- Purpose: carry a hand's torque, 4 N m at most, from a chromed ABS handle to a brass valve stem.
- Stem: a spline of module 0.4 with 21 teeth, 9.2 mm over the tips, on its top 5.7 mm, with a 0.6 mm chamfer at the top end. Below it is a 7.3 mm neck, 5 mm long, down to a 9.5 mm shoulder.
- The part sits between that shoulder and the handle's inner face, 10.7 mm apart.
- The handle's hub has room for a part up to 16 mm across. Its socket will be shaped to suit.
- A screw through the handle holds the stack together.
- 200,000 a year, indoors and hidden.

Fine teeth in the handle itself would be plated with it and lose their close fit, so they go into a separate piece. It is moulded in acetal over a splined core pin. The teeth engage over about 5.1 mm: 4 N m at a 4.2 mm radius is 950 N on some 80 mm² of flank, or 12 MPa if all share it.

The ABS needs a coarser grip. A hexagon 13 mm across flats and 10.5 mm high gives it six broad faces, and goes in any of six ways. The height leaves 0.2 mm, so the handle's screw doesn't clamp the insert.

The outside tapers by 1° and the splined hole by half a degree, for release from the mould. Walls stay above 1.6 mm. One corner is cut back by 1 mm for the gate, whose stub then stays clear of the socket.

The part in CadQuery (millimetres):

```python
"""Handle insert. One corner of the hexagon is flattened for the gate; the insert goes into its socket any of six ways."""

import cadquery as cq
from math import cos, radians, sin, tan

DRAFT = 1
INSERT_GATE_FLAT = 1
MODULE, TEETH, SPLINE_L, SPLINE_PLAY = 0.4, 21, 5.7, 0.05
SPLINE_RELIEF = 5
HANDLE_Z = 28.5
HANDLE_H = 11.5
HANDLE_WALL = 2
INSERT_AF = 13
INSERT_PLAY = 0.1
SCREW_SINK = 1.2
SCREW_Z = HANDLE_Z + HANDLE_H - SCREW_SINK
STEM_TOP = SCREW_Z - HANDLE_WALL
SHANK_TOP = STEM_TOP - SPLINE_L - SPLINE_RELIEF
INSERT_H = STEM_TOP - SHANK_TOP - 2 * INSERT_PLAY


def corners(across_flats):
    return across_flats / cos(radians(30))


def lean(height, angle):
    return height * tan(radians(angle))


def spline(z, play=0.0, root=1.3):
    """The outline of the stem's spline at height z; a flank is the tooth's half width at root, pitch circle and tip."""
    pitch_r = MODULE * TEETH / 2
    flank = [(pitch_r + rise * MODULE + play, half * MODULE + play) for rise, half in ((-root, 0.8), (0, 0.78), (1, 0.35))]
    tooth = [(r, -half) for r, half in flank] + flank[::-1]
    points = []
    for n in range(TEETH):
        a = radians(360 * n / TEETH)
        points += [cq.Vector(x * cos(a) - y * sin(a), x * sin(a) + y * cos(a), z) for x, y in tooth]
    return cq.Wire.makePolygon(points, close=True)


flat_r = INSERT_AF / 2
corner_r = corners(INSERT_AF) / 2
gate_y = corner_r - INSERT_GATE_FLAT
gate_x = INSERT_GATE_FLAT * tan(radians(60))

socket = cq.Solid.makeLoft(
    [spline(0, SPLINE_PLAY + lean(INSERT_H, DRAFT / 2), root=1), spline(INSERT_H, SPLINE_PLAY, root=1)]
)

insert = (
    cq.Workplane("XY")
    .polyline([
        (flat_r, corner_r / 2),
        (gate_x, gate_y),
        (-gate_x, gate_y),
        (-flat_r, corner_r / 2),
        (-flat_r, -corner_r / 2),
        (0, -corner_r),
        (flat_r, -corner_r / 2),
    ])
    .close()
    .extrude(INSERT_H, taper=DRAFT)
    .cut(cq.Workplane(obj=socket))
)

result = insert
```
